Each pad of a window cleaning robot is turned through a worm and two pairs of spur gears. This gear takes the motion from the worm and hands it to the next gear.

- Datum: its axis; z = 0 at the lower boss. The upper boss is at z = 14.4 mm.
- It runs on a fixed hardened pin, 4 mm across.
- Worm: one right-hand start, module 0.8, pitch diameter 8, pressure angle 20°, crossing at z = 10.4, 14 mm away.
- Next gear: 35 straight teeth, module 0.8, profile shift −0.3, from z = 0.5 to 6.7, 19.2 mm away. Above these, its own pinion comes within 11.4 mm of the datum axis.
- Peak torque 0.2 N m, both ways; about 260 rpm.
- Greased, closed room.
- Two per robot, 120,000 a year.

The centre distances fix the teeth: 25 for the worm and 13 for the next gear, both of module 0.8. Acetal runs well against a brass or steel worm and on a steel pin, with little grease.

Both gears are one moulding, so no joint carries the torque. The pinion's straight teeth leave the mould directly. The wheel's teeth lean 5.7° and would lock in a straight pull, so the wheel is moulded as a plain rim and hobbed.

At 0.2 N m the pinion carries 0.2 / 0.0052 = 38 N. Over 6.2 mm of mesh, with form factor 0.3, that is 26 MPa at the root. A profile shift of +0.3 keeps 13 teeth from being undercut. The 26 MPa counts on rounded roots; in sharp corners, acetal would crack first. So the pinion's roots have a radius of 0.2 mm; the next gear's tips stay 0.2 mm off the root, so they clear it.

The wheel is 6 mm wide, centred on the worm. A recess leaves a 2 mm web and keeps the walls even. The bore is 4.15 mm in the middle and opens to both ends, since it is cored from both.

The part in build123d (millimetres):

```python
"""Worm wheel. The brief's z = 0, at the lower boss, is z = 18.3 here."""

from functools import cache
from math import acos, atan2, cos, degrees, pi, radians, sin, tan
from build123d import *

DRAFT = 1
PRESSURE_ANGLE, SHIFT, BACKLASH = 20, 0.3, 0.08
FINE = 0.8
WHEEL_TEETH = 25
PINION_TEETH = 13
ROOT_R = 0.2  # at the foot of the pinion's teeth, against cracks
WORM_D = 8
LEAD_ANGLE = degrees(atan2(FINE, WORM_D))
GEAR_LOW = 18.5
GEAR_SPLIT = 25.7
GEAR_HIGH = 32.5
WHEEL_W = 6
PIN_D = 4
GEAR_BORE = 4.15


def polygon(points, plane=Plane.XY):
    """A face through points (a, b), or (a, b, radius) where the corner is round."""
    with BuildSketch(plane) as face:
        with BuildLine():
            Polyline(*[p[:2] for p in points], close=True)
        make_face()
        for a, b, radius in (p for p in points if len(p) == 3):
            fillet(face.vertices().sort_by_distance((a, b, 0))[0], radius)
    return face.sketch


def profile(*points):
    """The half section (r, z) of a round piece."""
    return polygon(points, Plane.XZ)


def lean(height, angle=DRAFT):
    return abs(height) * tan(radians(angle))


def post(d, root, tip, mode=Mode.ADD, angle=DRAFT):
    """A boss, or a cored hole, of diameter d at its tip."""
    wide = d / 2 + lean(tip - root, angle)
    with Locations((0, 0, (root + tip) / 2)):
        Cone(*((wide, d / 2) if tip > root else (d / 2, wide)), abs(tip - root), mode=mode)


def rod(d, start, end, mode=Mode.ADD):
    with Locations((0, 0, (start + end) / 2)):
        Cylinder(d / 2, abs(end - start), mode=mode)


def sector(start, angle, *points):
    """The section (r, z) swept about z from one angle through another."""
    with BuildPart() as swept:
        revolve(Rot(Z=start) * profile(*points), Axis.Z, angle)
    return swept.part


def gear_outline(module, teeth, shift=0, root_r=0):
    """Involute teeth, the first one on +x."""
    pitch, pressure = module * teeth / 2, radians(PRESSURE_ANGLE)
    base, tip, root = pitch * cos(pressure), pitch + module * (1 + shift), pitch - module * (1.25 - shift)
    start = max(base, root)

    def at(r, tooth, side):
        slope = acos(min(base / r, 1))
        half = (pi / 2 + 2 * shift * tan(pressure) - BACKLASH / module) / teeth + tan(pressure) - pressure - tan(slope) + slope
        angle = 2 * pi * tooth / teeth + side * half
        return r * cos(angle), r * sin(angle)

    with BuildSketch() as outline:
        with BuildLine():
            for k in range(teeth):
                for side in (-1, 1):
                    ThreePointArc(at(start, k, side), at(0.6 * start + 0.4 * tip, k, side), at(tip, k, side))
                    if start > root:
                        Line(at(root, k, side), at(start, k, side))
                RadiusArc(at(tip, k, -1), at(tip, k, 1), -tip)
                RadiusArc(at(root, k, 1), at(root, k + 1, -1), -root)
        make_face()
        if root_r:
            fillet([v for v in outline.vertices() if v.center().length < root + 0.01], root_r)
    return outline.sketch


def toothed(module, teeth, shift, start, end):
    extrude(Pos(Z=start) * gear_outline(module, teeth, shift, ROOT_R), end - start, dir=(0, 0, 1))


def recess(inner, outer, mouth, end):
    """A ring-shaped pocket that keeps a gear's walls even."""
    step = lean(end - mouth, 2)
    add(sector(0, 360, (inner, mouth), (outer, mouth), (outer - step, end), (inner + step, end)), mode=Mode.SUBTRACT)


def running_bore():
    """Cored from both ends, so that it bears in the middle."""
    for mouth in (GEAR_LOW, GEAR_HIGH):
        post(GEAR_BORE, mouth, (GEAR_LOW + GEAR_HIGH) / 2, Mode.SUBTRACT, 0.6)
        post(GEAR_BORE, mouth, mouth + (0.4 if mouth == GEAR_LOW else -0.4), Mode.SUBTRACT, 45)


@cache
def make_worm_wheel(hobbed=True):
    """Helical wheel over its pinion; as moulded, the wheel is a plain rim."""
    pitch, top = FINE * WHEEL_TEETH / 2, GEAR_SPLIT + WHEEL_W
    twist = degrees(WHEEL_W * tan(radians(LEAD_ANGLE)) / pitch)
    with BuildPart() as wheel:
        if hobbed:
            first = (Pos(Z=GEAR_SPLIT) * Rot(Z=-twist / 2) * gear_outline(FINE, WHEEL_TEETH)).face()
            add(Solid.extrude_linear_with_rotation(first, (0, 0, GEAR_SPLIT), (0, 0, WHEEL_W), twist))
        else:
            post(2 * (pitch + FINE) - 0.06, top, GEAR_SPLIT, angle=0.6)
        toothed(FINE, PINION_TEETH, SHIFT, GEAR_LOW, GEAR_SPLIT)
        rod(PIN_D + 3.4, top, GEAR_HIGH)
        recess(PIN_D / 2 + 1.7, pitch - 2.6, top, GEAR_SPLIT + 2)
        running_bore()
    return wheel.part


result = make_worm_wheel()
```
